Each of an underwater vehicle's six propellers turns inside a ring that guards it and guides the flow. The ring also holds the motor's support and fixes the thruster to a sheet ear.

Datum: propeller axis, z = 0 at the ring's middle.

- Propeller: 59 mm across, blades from z = −10.1 to 4.1, running both ways.
- Motor support: three feet 4.4 mm wide at 90°, 180° and 270°, ending at radius 32.3, from z = 11 upward, each with a radial 2.2 mm tapping screw at z = 15. A 7 mm wide arm with the motor lead reaches radius 33.8 at 0°.
- Ear: flat, 3.04 mm thick, 39 mm from the axis at 0°; M3 clearance holes 9 mm either side, at z = −14.5 and −1.5.
- Loads: 22 N of thrust either way; a hand's 100 N along the axis at the far rim.
- Salt water, sand, knocks; damaged thrusters are taken off and replaced.
- 6,000 a year.

Knocks and 6,000 a year point to an injection moulding in PA6-GF30, tough and stiff.

The bore is narrowest, 61 mm, at z = −2, which leaves 1 mm round the blade tips. It widens toward both ends, so two cores part at the throat, and the strut end flares to 65.6 mm as an inlet. The ring is 38 mm long and 70 mm across at its crest.

Three recesses seat the motor support's feet, with countersunk holes from outside. A fourth notch, cut right through the wall, passes the arm and its lead.

Toward the ear stand four bosses of 7.5 mm, tied in pairs by 2 mm ribs, rather than a solid block that would sink. They take M3 heat-set inserts, because these screws will be undone for repairs. A hand's pull at the far rim gives 100 × 74/(2 × 13) = 285 N on each screw of a row.

The model, in build123d:

```python
"""Duct."""

from math import radians, tan
from build123d import *

SIDES = (1, -1)
DRAFT, PIN_DRAFT = 1, 0.7
DUCT_L, DUCT_R, DUCT_BORE_R, DUCT_CREST, DUCT_THROAT = 38, 35, 30.5, 10, -2
DUCT_LIP, DUCT_EXIT, DUCT_BELL = (32.8, 33.8), (31.2, 33.2), (31, 12)
PAD_X, PAD_Z, PAD_PITCH, PAD_ROWS, PAD_RIB, PAD_BOSS, PAD_INSERT = 39, -8, 18, 13, 2, 7.5, (4, 6)  # four M3 heat-set inserts
SMALL_SCREW = 2.2
STRUT_Z = 11
STRUT_ANGLES = (90, 180, 270)
FOOT_W, FOOT_R, FOOT_SCREW_Z, FOOT_SCREW_R, FOOT_HEAD = 4.4, (22, 26.5, 32.3), 15, 34.4, 3.8
LEAD_STRUT_W = 7


def pairs(points):
    """Each point and its mirror image across x = 0."""
    return [(s * x, *rest) for x, *rest in points for s in SIDES]


def corners(width, length):
    return pairs([(width / 2, length / 2), (width / 2, -length / 2)])


def radial(angle, r, z):
    """A place whose z points away from the z axis."""
    return Rot(0, 0, angle) * Pos(r, 0, z) * Rot(0, 90, 0)


def half_section(points):
    """The section of a round piece, from (radius, z) points."""
    with BuildSketch(Plane.XZ) as section:
        Polygon(*points, align=None)
    return section.sketch


def pins(points, d, z0, z1, draft=PIN_DRAFT):
    """Round bosses or core pins, d across at z0, which widen toward z1 by the draft."""
    wide = d / 2 + abs(z1 - z0) * tan(radians(draft))
    with BuildPart() as one:
        revolve(half_section([(0, z0), (d / 2, z0), (wide, z1), (0, z1)]), Axis.Z)
    return [Pos(x, y) * one.solid() for x, y in points]


def countersink(head, d, sunk=1.0):
    """The room of a 90 degree head whose top lies at z = 0."""
    with BuildPart() as room:
        revolve(half_section([(0, sunk), (head / 2 + sunk, sunk), (d / 2, (d - head) / 2), (0, (d - head) / 2)]), Axis.Z)
    return room.solid()


FOOT_SCREWS = [radial(angle, FOOT_SCREW_R, FOOT_SCREW_Z) for angle in STRUT_ANGLES]
PAD_SCREWS = [Pos(PAD_X, y, PAD_Z + z) * Rot(0, 90, 0) for y, z in corners(PAD_PITCH, PAD_ROWS)]
drilled = True

end = DUCT_L / 2
with BuildPart() as duct:
    with BuildSketch(Plane.XZ):
        with BuildLine():
            Polyline((DUCT_EXIT[1], -end), (DUCT_EXIT[0], -end), (DUCT_BORE_R, DUCT_THROAT), DUCT_BELL)
            SagittaArc(DUCT_BELL, (DUCT_LIP[0], end), 0.35)
            Line((DUCT_LIP[0], end), (DUCT_LIP[1], end))
            SagittaArc((DUCT_LIP[1], end), (DUCT_R, DUCT_CREST), 0.25)
            SagittaArc((DUCT_R, DUCT_CREST), (DUCT_EXIT[1], -end), 0.3)
        make_face()
    revolve(axis=Axis.Z)
    with BuildPart(mode=Mode.PRIVATE) as pad:  # mounting pad: four bosses, tied in pairs by ribs
        with BuildSketch(Plane.YZ.offset(PAD_X)):
            with Locations((0, PAD_Z)):
                with GridLocations(PAD_PITCH, PAD_ROWS, 2, 2):
                    Circle(PAD_BOSS / 2)
                with GridLocations(PAD_PITCH, 0, 2, 1):
                    Rectangle(PAD_RIB, PAD_ROWS)
        extrude(amount=-12, taper=-DRAFT)
        Cylinder(DUCT_EXIT[0] + 1, 2 * DUCT_L, mode=Mode.SUBTRACT)
    add(pad.part)
    add([place * pins([(0, 0)], PAD_INSERT[0], 0, -PAD_INSERT[1] - 1, 0)[0] for place in PAD_SCREWS], mode=Mode.SUBTRACT)
    with BuildSketch(Plane.XY.offset(STRUT_Z)):  # recesses for the motor base's feet, and a notch for the strut that carries the lead
        with PolarLocations(0, len(STRUT_ANGLES), STRUT_ANGLES[0], STRUT_ANGLES[-1]):
            Rectangle(FOOT_R[2] + 0.05, FOOT_W + 0.2, align=(Align.MIN, Align.CENTER))
        Rectangle(PAD_X, LEAD_STRUT_W + 0.2, align=(Align.MIN, Align.CENTER))
    extrude(amount=end - STRUT_Z, taper=-PIN_DRAFT, mode=Mode.SUBTRACT)
    if drilled:
        add([place * countersink(FOOT_HEAD, SMALL_SCREW) for place in FOOT_SCREWS], mode=Mode.SUBTRACT)
        add([place * pins([(0, 0)], SMALL_SCREW + 0.2, 1, -5, 0)[0] for place in FOOT_SCREWS], mode=Mode.SUBTRACT)

result = duct.part
```
